- An oven's door hangs on two hinge plates, screwed to the outside of the cabinet's 1 mm top and 1.5 mm floor. This part lies inside, behind each of them, and gives the screws a firm hold.
- Datum: the door's pivot axis (x right, y back).
- M5 screws at (0, 62), (0, 82) and (−18, 82). Each ends in a hexagon weld nut, 10 mm across flats, with a 6.9 mm pilot.
- Load: the 15 kg door puts 147 N on the lower pivot. The hinge plate bears on the floor as far back as y = 90, so the nearest screw may pull with 147 × 90 / 28 = 473 N.
- Flat room: x from −38 to 9, y from 53 backward.
- Indoor use, dry and warm.
- 3,000 a year, the same piece at top and bottom.

One screw may pull with 473 N, and a nut 10 mm across would put all of that on a small patch of thin sheet. A flat plate of 3 mm S235 steel spreads it. It is 27 times as stiff as the 1 mm top and 8 times as stiff as the 1.5 mm floor, since stiffness goes with the cube of thickness.

The plate measures 34 × 36 mm. That is the screw pattern, 18 × 20 mm, with 8 mm added on every side, so each nut lies wholly on it. The three holes are 7 mm, to centre the nuts' pilots before they are welded.

It is laser cut and needs no fold. Being flat, it can take its nuts on either face, so one piece serves under the top and on the floor. It is welded to the cabinet and powder coated with it.

CAD program (OpenSCAD, mm):

```openscad
// Hinge backing.

$fn = 96;

plate_t = 3;
weld_nut_hole = 7;  // DIN 929, M5
hinge_holes = [[0, 62], [0, 82], [-18, 82]];

module holes(places, d, reach = 4) {
    for (p = places)
        translate(p)
            cylinder(d = d, h = 2 * reach, center = true);
}

module window(w, h, r) {
    offset(r = r)
        square([w - 2 * r, h - 2 * r], center = true);
}

difference() {
    translate([-9, 72])
        linear_extrude(plate_t)
            window(34, 36, 3);
    holes(hinge_holes, weld_nut_hole);
}
```
